- Pressed by a finger, it holds the stitch cam of a sewing machine still while the other hand turns the handwheel to a new stitch length.
- It slides in a 6 mm bore through an 8 mm iron wall. Datum: the wall's outer face.
- The cam is a disc with a notch 5 mm wide and 5.4 mm deep. When the button is released, the disc's rim turns as close as 23.5 mm inside the datum, and must run free.
- When pressed, the button must follow the notch's floor to 37 mm inside the datum, a stroke of 15 mm.
- A return spring of 0.6 mm wire, 7 coils and 7.8 mm inside diameter sits outside the wall. It is 22 mm long at rest.
- If the cam meets its end stop, 50 N at the handwheel's 44 mm radius puts 50 x 44 / 22 = 100 N sideways near the tip, 26 mm beyond the wall's inner face.
- 2,000 a year.

All of its work is done along one axis, so the button is turned from free-cutting bar.

The stem is 5.92 mm thick and slides in the 6 mm bore. It would not enter the cam's 5 mm notch, so the last 9 mm are turned down to 4.2 mm, with a rounded nose that finds the notch easily. At rest the tip ends 22 mm inside the wall's face, 1.5 mm short of the turning cam.

Outside, the stem is 22 mm long. After the 15 mm stroke 7 mm remain, enough for the closed spring of about 4.2 mm. A 14 mm head with a rounded edge takes the finger and holds the spring.

A groove 8 mm behind the wall's outer face takes a clip, which stops the button as the spring pushes it back. Sideways load bends the stem most at the wall: 100 N x 26 mm / 20.4 mm³ = 127 N/mm², which this steel bears. Chrome protects it from damp fingers.

CAD program (CadQuery, mm):

```python
"""Stitch button. z = 0 is the wall's outer face, +z points to the finger; the DIN 6799 groove begins at the wall's inner face."""

import cadquery as cq

PLAY = 0.04  # comes off a shaft that runs or slides in its bore
WALL = 8
BUTTON_GROOVE = 0.75
BUTTON_STEM = 22
BUTTON_HEAD = 4

r, top = 3 - PLAY, BUTTON_STEM + BUTTON_HEAD
button = (
    cq.Workplane("XZ")
    .moveTo(0, -22)
    .lineTo(2.1 - 1.7, -22)
    .tangentArcPoint((2.1, -22 + 1.7), relative=False)
    .lineTo(2.1, -13)
    .lineTo(r, -12)
    .lineTo(r, -WALL - BUTTON_GROOVE)
    .lineTo(2.5, -WALL - BUTTON_GROOVE)
    .lineTo(2.5, -WALL)
    .lineTo(r, -WALL)
    .lineTo(r, BUTTON_STEM)
    .lineTo(7, BUTTON_STEM)
    .lineTo(7, top - 1.5)
    .tangentArcPoint((7 - 1.5, top), relative=False)
    .lineTo(0, top)
    .close()
    .revolve(360, (0, 0, 0), (0, 1, 0))
)

result = button
```
